Design the small gear on a finger motor in a prosthetic hand.

The motor shaft is 2.99 mm in diameter and 10 mm long from the motor's face, with a flat 1 mm from its axis on the last 7 mm. The motor gives 0.0195 N m at 1470 rpm, and about 0.03 N m at its current limit, in both directions.

The gear drives a 38-tooth wheel of module 0.4, with a 20° pressure angle, on an axis 11.2 mm away. The wheel's teeth lie 4.3 to 7.1 mm from the motor's face. A housing wall ends 3.05 mm from that face, and another wall stands 5.9 mm to the side of the shaft.

The gear must come off again when a motor is changed. It runs greased. We build 120 a year.

The centre distance fixes the tooth count: 2 × 11.2 / 0.4 - 38 = 18. The teeth are 2.8 mm wide, level with the wheel's, and thinned by 0.05 mm for backlash.

At the current limit the tooth force is 0.03 N m / 3.6 mm = 8.3 N. Bending stress is about 8.3 / (2.8 × 0.4 × 0.31) = 24 MPa, so free-cutting brass is ample, and it turns and hobs quickly.

A hub extends beyond the teeth and carries an M2 set screw that bears on the shaft's flat. The screw comes out with a key, so the motor can be changed. The hub is 6 mm across, just under the 6.2 mm root circle, so the hob can run out over it. That leaves 1.5 mm of thread, nearly four turns. The whole gear is 5.8 mm long and ends 0.1 mm past the shaft.

CAD program (build123d, mm):

```python
"""Pinion. On a finger's motor; z = 0 lies 4 mm from the motor's face, and z runs away from the motor."""

from math import acos, cos, pi, radians, sin, tan
from build123d import *

HUB_PIN = 1
SHAFT_D = 3
MODULE = 0.4
PINION_TEETH = 18
BACKLASH = 0.05
GEAR_BOSS = 0.3
GEAR_FACE = 2.8
GEAR_L = 6.1
PINION_HUB_D = 6
GEAR_SCREW_Z = 4.6


def ray(centre, radius, angle):
    return centre[0] + radius * cos(angle), centre[1] + radius * sin(angle)


def toothed(module, teeth, backlash):
    """A sketch of a 20 degree involute wheel, with a tooth on +u."""
    pitch, pressure = module * teeth / 2, radians(20)
    base, tip, root = pitch * cos(pressure), pitch + module, pitch - 1.25 * module
    involute = lambda r: tan(acos(min(base / r, 1))) - acos(min(base / r, 1))
    half = lambda r: (pi * module / 2 - backlash) / (2 * pitch) + involute(pitch) - involute(r)
    with BuildSketch() as sketch:
        with BuildLine():
            for k in range(teeth):
                mid, step = 2 * pi * k / teeth, 2 * pi / teeth
                for side in (-1, 1):
                    ThreePointArc(*(ray((0, 0), r, mid + side * half(r)) for r in (root, pitch, tip)))
                Line(ray((0, 0), tip, mid - half(tip)), ray((0, 0), tip, mid + half(tip)))
                Line(ray((0, 0), root, mid + half(root)), ray((0, 0), root, mid + step - half(root)))
        make_face()
    return sketch.sketch


def upright(sketch, z0, z1, mode=Mode.ADD):
    """Extrudes a sketch in x and y from z0 to z1."""
    extrude(Plane.XY.offset(z0) * sketch, z1 - z0, dir=(0, 0, 1), mode=mode)


def turned(*points):
    """Revolves a profile of (radius, z) about z."""
    with BuildSketch(Plane.XZ, mode=Mode.PRIVATE) as profile:
        Polygon(*points, align=None)
    revolve(profile.sketch, Axis.Z)


def bore(at, way, d, depth, lead=0):
    """A hole that starts at a point and runs along way, with a lead-in at its mouth."""
    with Locations(Plane(at, z_dir=way)):
        Cylinder(d / 2, depth, align=(Align.CENTER, Align.CENTER, Align.MIN), mode=Mode.SUBTRACT)
        if lead:
            Cone(d / 2 + lead, d / 2, lead, align=(Align.CENTER, Align.CENTER, Align.MIN), mode=Mode.SUBTRACT)


def cross_holes(d, *points):
    """Holes along x, right through, at (y, z)."""
    with Locations(*(Plane((0, *p), z_dir=(1, 0, 0)) for p in points)):
        Cylinder(d / 2, 200, mode=Mode.SUBTRACT)


def hub_pin_hole(z):
    """For the spring pin that goes through a hub and its shaft."""
    cross_holes(HUB_PIN, (0, z))


teeth = PINION_TEETH
hub = PINION_HUB_D
pinned = False

with BuildPart() as gear:
    upright(toothed(MODULE, teeth, BACKLASH), GEAR_BOSS, GEAR_BOSS + GEAR_FACE)
    turned((0, GEAR_BOSS), (hub / 2, GEAR_BOSS), (hub / 2, GEAR_L), (0, GEAR_L))
    Hole(SHAFT_D / 2)
    if pinned:
        hub_pin_hole(GEAR_SCREW_Z)
    else:
        bore((0, 0, GEAR_SCREW_Z), (1, 0, 0), 2, hub)

result = gear.part
```
